We need the upper closure of a small IP67 servo. It guides the output shaft and holds the servo in its brackets. Sizes are in mm, x from mid-length, z from the servo's underside.

The shell below is 29.5 x 14 and ends at z 20. Its spigot is round-ended about x ±7, radius 6.03, 1.1 high, with a 0.6 O-ring at its foot. M1.6 screws rise to z 23.7 at (±12.9, ±5.25).

On the output axis, x -7, are a wheel 11.84 across, top at z 27.95; a bearing 10 across, z 28.6 to 31.1, loaded with 161 N; a spacer 7.1 x 0.3; and a 0.8 O-ring on the 6 mm shaft. The horn's spline stands free from z 33 to the shaft's tip at z 37.

Gear bushes at x 0.6 and 6.9 are 2.5 x 1.3 and 2 x 0.9, flanges seated at z 28.2. The brackets take M2.5 on 36 x 7, top faces at z 24.5. Make 1,500 yearly.

The cover is milled from 6061-T6 in two set-ups. The first, from below, cuts the gear room with the bearing and bush seats, so that their centres agree, and also the undersides of the ears and the end walls below them. The second, from above, cuts the rest of the outside.

The room has a radius of 6.05 mm, which leaves 0.95 mm side walls. The roof ends at z 29, but the bush seats reach z 29.15 and 29.55. A pad 1 mm high covers them.

The boss is 11.4 mm across and leaves 0.7 mm round the bearing seat. That seat is 10.01 mm, a sliding fit, so the cover lifts off by hand. Above it a 7.3 mm gland squeezes the shaft's O-ring by 19%. The joint's rebate is 0.45 mm deep and squeezes its ring by a quarter.

The screws get 3.7 mm of thread, over twice their diameter. The ears are 2 mm thick and span 40.2 mm, with 2.6 mm holes for the bracket screws.

The part in build123d (millimetres):

```python
"""Top cover."""

from collections import namedtuple
from build123d import *

LENGTH, WIDTH, CORNER = 29.5, 14, 1
Z_DECK = 20
Z_EAR = 24.5
Z_TOP = 29
X_OUT = -7  # output axis
TOP_CHAMFER = 0.5
STEP_CHAMFER = 0.4
PAD_CHAMFER = 0.3
EAR_CHAMFER = 0.15
EAR_SPAN, EAR_THICK = 40.2, 2
EAR_HOLE, EAR_SINK, EAR_PITCH_X, EAR_PITCH_Y = 2.6, 0.1, 36, 7
NOTCH_WIDTH, NOTCH_X = 2.2, 17
PAD_WIDTH, PAD_END, PAD_CORNER, PAD_BLEND, Z_PAD = 9.4, 13.4, 4.2, 1, 30
RING_D, BOSS_D, Z_BOSS, STEP_D, Z_STEP, SHAFT_HOLE = 12.6, 11.4, 32, 9.4, 33, 6.3
SCREW_X = 12.9
SCREW_Y = 5.25
SCREW_D = 1.6
SCREW_CORE = 1.25
CASE_TAP_DEPTH = 4.4
CASE_DRILL_DEPTH = 5.2
ROOM_R, ROOM_X = 6.05, 7  # round-ended
REBATE_R = 6.7
REBATE_H = 0.45
Z_FLOOR, Z_CEILING = 18.6, 28.2  # gear room
Gear = namedtuple("Gear", "module teeth shift addendum thinning")
SECOND_PINION, THIRD_WHEEL = Gear(0.3, 8, 0.6, 0.83, 0.04), Gear(0.3, 34, -0.6, 1, 0.1)
THIRD_PINION, OUTPUT_WHEEL = Gear(0.4, 9, 0.6, 0.85, 0.05), Gear(0.4, 29, -0.6, 0.9, 0.06)


def centres(pinion, wheel):
    return pinion.module * (pinion.teeth + wheel.teeth) / 2


X_MIDDLE = X_OUT + centres(THIRD_PINION, OUTPUT_WHEEL)
X_END = X_MIDDLE + centres(SECOND_PINION, THIRD_WHEEL)
Bush = namedtuple("Bush", "bore seat length flange")
LARGE_BUSH, SMALL_BUSH = Bush(1.5, 2.5, 1.3, 3.2), Bush(1, 2, 0.9, 2.6)  # for the third and the second gear
SEAT_LEAD_IN = 0.1
SEAT_SPARE = 0.05
Z_TOWER = 20.8
Bearing = namedtuple("Bearing", "bore outside width inner outer")
UPPER_BEARING = Bearing(6, 10, 2.5, 7, 8.9)
UPPER_SEAT_D = 10.01
Z_UPPER_BEARING = 28.6
END_PLAY = 0.1
GLAND_D = 7.3
Z_GLAND = 32.5
BORE_LEAD_IN = 0.25
Z_SPACER = Z_UPPER_BEARING + UPPER_BEARING.width
CORNER_SCREWS = [(sx * SCREW_X, sy * SCREW_Y) for sx in (-1, 1) for sy in (-1, 1)]
BUSH_SEATS = [(LARGE_BUSH, X_MIDDLE, Z_FLOOR), (SMALL_BUSH, X_END, Z_TOWER)]  # the heights are those of the lower bushes, in the shell; the cover's seats share their x and start at Z_CEILING
UP = (Align.CENTER, Align.CENTER, Align.MIN)


def level(z):
    return Plane.XY.offset(z)


def rim_at(part, z):
    """The outer edges of the flat faces at height z."""
    return [edge for face in part.faces().filter_by(Plane.XY).filter_by_position(Axis.Z, z - 0.01, z + 0.01) for edge in face.outer_wire().edges()]


def room_sketch(radius, z=0):
    """The round-ended outline that room, spigots and rebates share."""
    with BuildSketch(level(z)) as sketch:
        SlotCenterToCenter(2 * ROOM_X, 2 * radius)
    return sketch.sketch


def pad_sketch():
    with BuildSketch(level(Z_TOP)) as sketch:
        with Locations((X_OUT, 0)):
            Circle(RING_D / 2)
            Rectangle(PAD_END - X_OUT, PAD_WIDTH, align=(Align.MIN, Align.CENTER))
        fillet(sketch.vertices().group_by(Axis.X)[-1], PAD_CORNER)
        fillet(sketch.vertices().filter_by_position(Axis.X, X_OUT + 1, X_OUT + RING_D / 2 - 1), PAD_BLEND)
    return sketch.sketch


def ear_sketch():
    with BuildSketch(level(Z_EAR)) as sketch:
        RectangleRounded(EAR_SPAN, WIDTH, CORNER)
        with GridLocations(2 * NOTCH_X + EAR_SPAN, 0, 2, 1):
            SlotCenterToCenter(EAR_SPAN, NOTCH_WIDTH, mode=Mode.SUBTRACT)
    return sketch.sketch


def bush_seat(bush):
    """Its mouth lies at z = 0, and it points up."""
    with BuildPart() as seat:
        Cylinder(bush.seat / 2, bush.length + SEAT_SPARE, align=UP)
        Cone(bush.seat / 2 + SEAT_LEAD_IN, bush.seat / 2, SEAT_LEAD_IN, align=UP)
    return seat.part


with BuildPart() as ears:
    extrude(ear_sketch(), EAR_THICK)
    chamfer(rim_at(ears, Z_EAR + EAR_THICK), EAR_CHAMFER)
    with Locations(level(Z_EAR + EAR_THICK)), GridLocations(EAR_PITCH_X, EAR_PITCH_Y, 2, 2):
        CounterSinkHole(EAR_HOLE / 2, EAR_HOLE / 2 + EAR_SINK, EAR_THICK, 90)
with BuildPart() as cover:
    with BuildSketch(level(Z_DECK)):
        RectangleRounded(LENGTH, WIDTH, CORNER)
    extrude(amount=Z_TOP - Z_DECK)
    chamfer(rim_at(cover, Z_TOP), TOP_CHAMFER)
    add(ears.part)
    # Pad and stepped boss
    extrude(pad_sketch(), Z_PAD - Z_TOP)
    chamfer(rim_at(cover, Z_PAD), PAD_CHAMFER)
    for d, low, high, edge in ((BOSS_D, Z_PAD, Z_BOSS, PAD_CHAMFER), (STEP_D, Z_BOSS, Z_STEP, STEP_CHAMFER)):
        with Locations((X_OUT, 0, low)):
            Cylinder(d / 2, high - low, align=UP)
        chamfer(rim_at(cover, high), edge)
    # Gear room, O-ring rebate and the seats of the upper bushes
    extrude(room_sketch(ROOM_R, Z_DECK), Z_CEILING - Z_DECK, mode=Mode.SUBTRACT)
    extrude(room_sketch(REBATE_R, Z_DECK), REBATE_H, mode=Mode.SUBTRACT)
    for bush, x, _ in BUSH_SEATS:
        with Locations((x, 0, Z_CEILING)):
            add(bush_seat(bush), mode=Mode.SUBTRACT)
    # Bearing seat, seal gland and shaft hole
    with Locations((X_OUT, 0, Z_CEILING)):
        for d, top in ((UPPER_SEAT_D, Z_SPACER + END_PLAY), (GLAND_D, Z_GLAND), (SHAFT_HOLE, Z_STEP)):
            Cylinder(d / 2, top - Z_CEILING, align=UP, mode=Mode.SUBTRACT)
    for d, mouth in ((UPPER_SEAT_D, Z_CEILING), (GLAND_D, Z_SPACER + END_PLAY)):
        with Locations((X_OUT, 0, mouth)):
            Cone(d / 2 + BORE_LEAD_IN, d / 2, BORE_LEAD_IN, align=UP, mode=Mode.SUBTRACT)
    # Tapped holes for the case screws
    with Locations(level(Z_DECK)), Locations(*CORNER_SCREWS):
        Cylinder(SCREW_D / 2, CASE_TAP_DEPTH, align=UP, mode=Mode.SUBTRACT)
        Cylinder(SCREW_CORE / 2, CASE_DRILL_DEPTH, align=UP, mode=Mode.SUBTRACT)

result = cover.part
```
